We need the bulkhead where an aircraft's pod frame ends and its tail boom carries on alone. It works outdoors in the dry. Datum: x from the centreline, z above ground, y aft.

- Two side frames end at y = 998. Each is 4 mm thick with its inner face at x = ±120, and has two tongues 44 mm high at z = 392 and 492.
- The boom, a 60 mm tube, passes through at z = 480. Its front end is held at y = 700. The tail lifts with up to 210 N at y = 1550.
- The 1 mm skin measures 374 mm across outside, from z = 287 to 652. Its front and rear lengths meet at y = 1001, and both are glued here.
- A strip 6 mm wide and 9 mm deep runs inside the skin at top and bottom centre.
- On each side three cables run aft near x = 62 to 77, z = 462 to 475.

Keep it light. Six a year.

The boom is a lever: 210 N at 1550, held at 700, presses on this plate with 210 × 850/300 = 595 N. Spread over a 60 mm tube and 4 mm of thickness that is 2.5 MPa, so laser-cut 4 mm birch plywood is enough.

The outline follows the inside of the skin at the plate's rear face, with only a thin glue line. The skin widens forward but the edge is cut square, so the gap grows to between 0.4 and 0.8 mm at the front face: use a gap-filling glue here. The boom's hole is 60.3 mm, to leave play for glue. Four slots take the side frames' tongues, and notches at top and bottom take the strips.

Round windows of 48 mm beside the boom pass the cables. Four larger openings, with rounded ends, take out weight above, below and at both sides. They leave the material around the boom joined to the slots and the rim.

The plate covers y = 998 to 1002. The front skin gets nearly 3 mm of land but the rear skin only about 1 mm, so the rear skin leans on the strips as well.

CAD program (FreeCAD, mm):

```python
"""Boom frame, drawn flat: x is from the centreline, y here is the height above ground, and z here runs forward from the rear face at 1002 mm aft."""

import math

import FreeCAD as App
import Part
from FreeCAD import Vector

BOND = 0.1
TUBE_PLAY = 0.3
POD = [(-982, 0, 505, 505, 505), (-945, 102, 388, 562, 505), (-850, 182, 314, 632, 505), (-700, 250, 268, 698, 505),
       (-420, 305, 240, 776, 505), (-120, 315, 234, 814, 505), (258, 285, 238, 800, 505), (880, 203, 276, 675, 490),
       (1400, 135, 334, 584, 470), (1780, 100, 370, 554, 464), (2040, 66, 402, 524, 464), (2110, 54, 414, 512, 464)]
FULL_ABOVE, FULL_BELOW = 2.1, 2.4  # 2 is an ellipse
NOSE_Y, WAIST_Z = POD[0][0], POD[0][4]
BOOM_SEAM_Y = 1001
SHELL = 1
BOOM = (60, 1)
BOOM_Z = 480
THICK_PLY = 6
PLY = 4
LONGERON_X = 120
BOOM_FRAME_Y = BOOM_SEAM_Y - 1
TENON = 44
STRINGER_DEPTH = 9
WALL_TENONS = (392, 492)
CABLE_WINDOW = (70, 464, 48)  # beside the boom: x, z and diameter


def polar(r, angle):
    return r * math.cos(math.radians(angle)), r * math.sin(math.radians(angle))


def faired(rows, t):
    """The other columns at t, on smooth curves through the rows that never overshoot them."""
    k = min(max(sum(r[0] <= t for r in rows) - 1, 0), len(rows) - 2)
    steps = [b[0] - a[0] for a, b in zip(rows, rows[1:])]
    h, f, values = steps[k], (t - rows[k][0]) / steps[k], []
    for i in range(1, len(rows[0])):
        rates = [(b[i] - a[i]) / d for a, b, d in zip(rows, rows[1:], steps)]
        inner = [3 * (c + d) / ((c + 2 * d) / p + (2 * c + d) / q) if p * q > 0 else 0 for p, q, c, d in zip(rates, rates[1:], steps, steps[1:])]
        p, q = [rates[0], *inner, rates[-1]][k:k + 2]
        values.append((1 + 2 * f) * (1 - f) ** 2 * rows[k][i] + f * (1 - f) ** 2 * h * p + f * f * (3 - 2 * f) * rows[k + 1][i] + f * f * (f - 1) * h * q)
    return values


def inside(sizes, t, wall):
    """What is left of sizes(t) behind a wall that is measured square to the surface."""
    reached = [[v - across for v in sizes(t + along)] for across, along in (polar(wall, a) for a in range(-90, 91, 5))]
    return [min(column) for column in zip(*reached)]


def hoop(points):
    """A face inside a smooth closed curve."""
    curve = Part.BSplineCurve()
    curve.interpolate(Points=[Vector(*p) for p in points], PeriodicFlag=True, Parameters=[float(i) for i in range(len(points) + 1)])
    return Part.Face(Part.Wire([curve.toShape()]))


POD_BY_ROOT = [(math.sqrt(y - NOSE_Y), half, -belly, crown, mid) for y, half, belly, crown, mid in POD]


def pod_lines(y):
    return faired(POD_BY_ROOT, math.sqrt(max(y - NOSE_Y, 0)))


def pod_row(y, wall):
    half, depth, crown, _ = inside(pod_lines, y, wall)
    return half, -depth, crown, pod_lines(y)[3]


def pod_point(y, angle, wall):
    """On the pod's section at y; the angle rises from +x."""
    half, belly, crown, mid = pod_row(y, wall)
    c, s = polar(1, angle)
    full, high = (FULL_ABOVE, crown - mid) if s > 0 else (FULL_BELOW, mid - belly)
    r = (abs(c) ** full + abs(s) ** full) ** (-1 / full)
    return half * r * c, y, mid + high * r * s


def holes(d, places):
    return [Part.makeCylinder(d / 2, 3 * PLY, Vector(x, y, -PLY)) for x, y in places]


def patch(xs, ys, radius=0):
    box = Part.makeBox(abs(xs[1] - xs[0]), abs(ys[1] - ys[0]), 3 * PLY, Vector(min(xs), min(ys), -PLY))
    if radius:
        upright = [e for e in box.Edges if abs(e.CenterOfMass.z - PLY / 2) < 0.01]
        box = box.makeFillet(radius, upright)
    return box


def pod_outline(y, wall):
    """The smaller of the sections at a bulkhead's two faces."""
    pairs = [[pod_point(y + way * PLY / 2, a, wall) for way in (1, -1)] for a in range(90, 450, 5)]
    return hoop([(x, z, 0) for x, _, z in (min(pair, key=lambda p: math.hypot(p[0], p[2] - WAIST_Z)) for pair in pairs)])


def seam_height(y, way, depth=0):
    """Inside the crown's (1) or the belly's (-1) seam."""
    return (pod_row(y, SHELL + BOND)[2] if way > 0 else pod_row(y, SHELL + BOND / 5)[1]) - way * depth


def stringer_notches(y):
    half = (THICK_PLY + BOND) / 2
    return [patch((-half, half), [seam_height(y, way, depth) for depth in (-2, STRINGER_DEPTH + 0.6)]) for way in (1, -1)]


def boom_ways():
    x, z, window = CABLE_WINDOW
    return holes(BOOM[0] + TUBE_PLAY, [(0, BOOM_Z)]) + holes(window, [(side * x, z) for side in (1, -1)])


frame = pod_outline(BOOM_FRAME_Y, SHELL + BOND / 4).extrude(Vector(0, 0, PLY))

openings = boom_ways()
for side in (1, -1):
    for z in WALL_TENONS:
        x = side * (LONGERON_X + PLY / 2)
        wide, high = PLY + BOND, TENON + BOND
        openings.append(patch((x - wide / 2, x + wide / 2), (z - high / 2, z + high / 2)))
openings.append(patch((-100, 100), (324, 424), 45))
openings.append(patch((-96, 96), (528, 618), 44))
for side in (1, -1):
    openings.append(patch((side * 138, side * 166), (424, 540), 13))
openings += stringer_notches(BOOM_FRAME_Y)

result = frame.cut(openings)
Part.show(result)
```
